Four identical members cross the 40 mm high floor frame of a simulator's motion base, between side rails whose inner faces are 1,000 mm apart; 400 are needed a year, for dry indoor use. Measured from the member's middle, a linear actuator rests on its top face with M8 screws at 256 mm to one side and 44 mm to the other and pushes along it with up to 1,570 N, plates take M6 screws on top at ±217, ±430 and ±460 mm, and an electrical tray (M6, ±290 mm) and corner brackets (M8, ±476 mm) fix to one side face. At mid-height, bars with M8 threads in their ends butt against a side face at ±217 mm, a 14 mm supply cable crosses at 400 mm and a 6 mm data cable at 445 mm, both in rubber bushes, and the actuator's flank runs 25 mm from the member's centreline.

So many things fix to this member, at so many places, that slots serve better than a row of tapped holes. I take stock 40 × 40 mm profile in 6063 with an 8 mm slot on each face and saw it to 1,000 mm. Nuts slide to wherever an actuator, plate or tray needs them, and the section is as high as the frame. Its half width of 20 mm leaves 5 mm to the actuator.

Only what passes through the member needs drilling. Holes of 9 mm at ±217 mm let M8 screws reach the bars' ends, and 18 mm holes at ±400 and ±445 mm take the bushed cables. All lie at mid-height, in line with the slots. The cables need holes on one side only, but I drill both, so that the member fits in all four places and either way round. Some holes then stay empty. The thrust runs along the profile and hardly loads it.

The part in CadQuery (millimetres):

```python
"""Cross member."""

import cadquery as cq

BOTH = (-1, 1)
WIDTH = 1080
PROFILE, SLOT, LIP, SLOT_DEPTH, PROFILE_CORE = 40, 8.2, 4.3, 12.25, 6.8  # 40 x 40 profile with slot 8
RIB_X = 217
POWER_WAY, DATA_WAY, WAY_D = (400, 615), (445, 646), 18  # cable holes: the first number of each pair is the distance from the member's middle, the second isn't used here; WAY_D is their diameter
CLEAR = {3: 3.4, 4: 4.5, 5: 5.5, 6: 6.6, 8: 9}


def slotted_profile(length):
    half, mouth = PROFILE / 2, SLOT / 2
    side = [(mouth, half + 1), (mouth, half - LIP), (7, half - LIP), (7, half - 2), (10.5, half - 2), (10.5, 12.25), (6, half - SLOT_DEPTH)]
    end = cq.Workplane("YZ", origin=(-length / 2, 0, 0))
    slot = end.polyline(side + [(-x, y) for x, y in reversed(side)]).close().extrude(length)
    void = (
        end.polyline([(12.3, 12.3), (18, 12.3), (18, 18), (12.3, 18)]).close().extrude(length)
        .edges("|X and >Y and >Z").fillet(2)
    )
    piece = end.rect(PROFILE, PROFILE).extrude(length).edges("|X").fillet(4)
    piece = piece.cut(end.circle(PROFILE_CORE / 2).extrude(length))
    for angle in (0, 90, 180, 270):
        piece = piece.cut(slot.rotate((0, 0, 0), (1, 0, 0), angle))
        piece = piece.cut(void.rotate((0, 0, 0), (1, 0, 0), angle))
    return piece


result = slotted_profile(WIDTH - 2 * PROFILE)

for x, d in ((RIB_X, CLEAR[8]), (POWER_WAY[0], WAY_D), (DATA_WAY[0], WAY_D)):
    across = (
        cq.Workplane("XZ", origin=(0, PROFILE / 2, 0))
        .pushPoints([(s * x, 0) for s in BOTH])
        .circle(d / 2)
        .extrude(PROFILE)
    )
    result = result.cut(across)
```
